- Datum: the optical plane of a duplex SC adapter, z outward, in mm.
- The part centres half of each of two split sleeves, and latches one SC plug on each. A second holder faces it across z 0.
- Sleeves: 3.2 outside, 11.4 long, shared equally; they must float but not fall out. Ferrules are 2.5.
- Plugs, IEC 61754-4: 12.7 apart; tube 4.68 outside, 7 long; latch faces at z 7 once the plug's spring has drawn the holder out by 0.1. The grip's release ramps are 4.1 apart and must lift the latches.
- Shell: seat 7.7 x 24.1, 1.3 deep; each port leaves 5.6 x 11 around the latches.
- Latches flex by up to 0.6 at every plugging, for years, at -25 to +45 °C.
- 192,000 a year.

The latches decide the material. Each hook is 0.9 mm thick and bends over 5.7 mm, so 0.6 mm of lift strains it 1.5 x 0.9 x 0.6 / 5.7² = 2.5 %. Glass-filled plastic would crack at that, so I mould the holder in acetal, with 0.3 mm fillets at the roots.

The catch sits at 6.9 mm, and the 0.1 mm float brings it to the standard 7. A hook 3.4 mm wide passes between the release ramps; lugs 5.2 mm across its head overlap them, so the grip lifts it.

Each bore is 3.3 mm wide and 5.9 mm deep, a little more than half a sleeve. It ends in a 2.8 mm lip that lets the ferrule in and keeps the sleeve from leaving. The mould parts through both tubes, so the hooks draw freely and one side core forms the bores.

The model, in FreeCAD:

```python
"""Sleeve holder. Two tubes, each between the two hooks that hold an SC plug"""

import FreeCAD as App
import Part
from FreeCAD import Vector

DUPLEX = 12.7
ROOT_R = 0.3
BASE, BASE_T, FLOAT = (7.4, 23.7), 1.2, 0.1  # the sleeve holder floats in its seat
TUBE_D, TUBE_L, LIP_D = 4.68, 7, 2.8
HOOK_W, HOOK_T, HOOK_IN, HOOK_TIP, HOOK_CATCH, HOOK_L = 3.4, 0.9, 3.35, 2.75, 7, 9.2
HOOK_LAND, HOOK_LUGS = 0.7, 5.2  # the ramps of a plug's grip, 4.1 apart, lift a hook by its lugs
SLEEVE_D = 3.2
SLEEVE_L = 11.4
SIDES = (-1, 1)
CENTRES = [Vector(0, s * DUPLEX / 2, 0) for s in SIDES]


def holder_bores():
    """Each bore takes half a split sleeve, and ends in a lip that keeps it in."""
    bores = [Part.makeCylinder(SLEEVE_D / 2 + 0.05, SLEEVE_L / 2 + 0.2, c) for c in CENTRES]
    lips = [Part.makeCylinder(LIP_D / 2, TUBE_L, c) for c in CENTRES]
    return bores[0].multiFuse(bores[1:] + lips).removeSplitter()


def prism(profile, width):
    """A profile of (y, z) points, extruded to a width centred on x = 0."""
    points = [Vector(-width / 2, y, z) for y, z in profile]
    return Part.Face(Part.makePolygon(points + points[:1])).extrude(Vector(width, 0, 0))


back = HOOK_IN + HOOK_T
catch = HOOK_CATCH - FLOAT  # the plug's spring draws the holder onto its seat, and the catch to its standard place
head = [(back, HOOK_L), (back - 0.6, HOOK_L), (HOOK_TIP, catch + HOOK_LAND)]
hook = [(HOOK_IN, 0), (back, 0), *head, (HOOK_TIP, catch), (HOOK_IN, catch)]
lugs = [(HOOK_IN, catch), (back, catch), *head]

one_hook = prism(hook, HOOK_W).fuse(prism(lugs, HOOK_LUGS)).removeSplitter()
hooks = [one_hook, one_hook.mirror(Vector(0, 0, 0), Vector(0, 1, 0))]

holder = Part.makeBox(BASE[0], BASE[1], BASE_T, Vector(-BASE[0] / 2, -BASE[1] / 2, 0))
parts = [Part.makeCylinder(TUBE_D / 2, TUBE_L, c) for c in CENTRES]
for c in CENTRES:
    parts += [h.translated(c) for h in hooks]
holder = holder.multiFuse(parts).removeSplitter()

# the roots of the tubes and hooks, within the outline of the base
roots = App.BoundBox(
    -BASE[0] / 2 + 0.5, -BASE[1] / 2 + 0.5, BASE_T - 0.1,
    BASE[0] / 2 - 0.5, BASE[1] / 2 - 0.5, BASE_T + 0.1,
)
root_edges = [e for e in holder.Edges if roots.isInside(e.BoundBox)]
holder = holder.makeFillet(ROOT_R, root_edges).cut(holder_bores())

result = holder
Part.show(result)
```
